A plastic tap screws onto the front of a blown PP vessel. This piece is the stub it screws onto. Distances run forward from the shoulder on which the tap's socket stops.

- Behind: a flat pad on the vessel, 35 mm across with a 25 mm hole, its face at −6 mm. The joint must be tight without adhesive or a seal.
- The socket has a 28.6 mm female thread, 12 an inch, from 11.5 to 21.4 mm. Its end face, which meets the shoulder, is 34 mm across outside and 29.6 mm inside.
- Past the thread is a pocket, 26.2 mm in diameter, with its floor at 24.4 mm. In it lies a flat rubber ring, 3 mm thick with a 20 mm bore, to be squeezed 15 to 30 %.
- Tightening torque up to 2 N·m.
- With the socket on its stop, the tap's outlet must point down.
- Water, buffers, ethanol; steam at 121 °C.
- 20,000 a year.

The joint to a PP vessel without glue or seal means a weld, so the stub is PP as well. Injection moulding gives what the blown wall cannot: a crisp thread and a stop face. The same two slides form both, so their distance does not drift.

The stub is 22 mm long. The pocket's floor is at 24.4 mm, so the 3 mm ring is left 2.4 mm: 20 % squeeze. A plain nose, 25.8 mm across, enters the pocket with 0.2 mm a side. The cavity forms its end face, so no seam crosses the seal.

The collar is 35 mm across and 8 mm thick, and is hot-plate welded over the ring between 25 and 35 mm. At 2 N·m that ring of 471 mm² sees about 2000/(471 × 15) = 0.3 MPa. The stub is welded on while screwed home in a master socket, held with its outlet down, so that every tap stops that way. The weld melts about 1 mm off each part. A collar of 6 mm would only just reach the pad, and its shoulder would end some 2 mm too far back, so the collar has 2 mm more at the rear. The bore narrows from 25 mm at the vessel to 19 mm at the nose, so one core draws out backwards.

The model, in CadQuery:

```python
"""Boss. The spigot's threaded stub, from the face of its collar. It is hot-plate welded to the body's pad."""

import cadquery as cq

BOSS_D = 28.6
BOSS_L = 22
BOSS_BORE = 19
NOSE_D = 25.8
NOSE_L = 1.5
COLLAR_D = 35
COLLAR_L, PAD_BORE = 6, 25  # the rest of the collar is a low pad, blown with the body
WELD_STOCK = 2  # more collar at the rear, as the weld melts about 1 mm off it and 1 mm off the pad

boss = (
    cq.Workplane("XZ")
    .moveTo(PAD_BORE / 2, -COLLAR_L - WELD_STOCK)
    .lineTo(COLLAR_D / 2, -COLLAR_L - WELD_STOCK)
    .lineTo(COLLAR_D / 2, -0.5)
    .tangentArcPoint((-0.5, 0.5))
    .lineTo(BOSS_D / 2 + 0.5, 0)
    .tangentArcPoint((-0.5, 0.5))
    .lineTo(BOSS_D / 2, BOSS_L - NOSE_L)
    .lineTo(NOSE_D / 2, BOSS_L - NOSE_L + 0.5)
    .lineTo(NOSE_D / 2, BOSS_L - 0.3)
    .tangentArcPoint((-0.3, 0.3))
    .lineTo(BOSS_BORE / 2, BOSS_L)
    .lineTo(BOSS_BORE / 2 + 1, BOSS_L - 2 * NOSE_L)
    .lineTo(BOSS_BORE / 2 + 1.5, COLLAR_L / 2)
    .close()
    .revolve(360, (0, 0, 0), (0, 1, 0))
)

result = boss
```
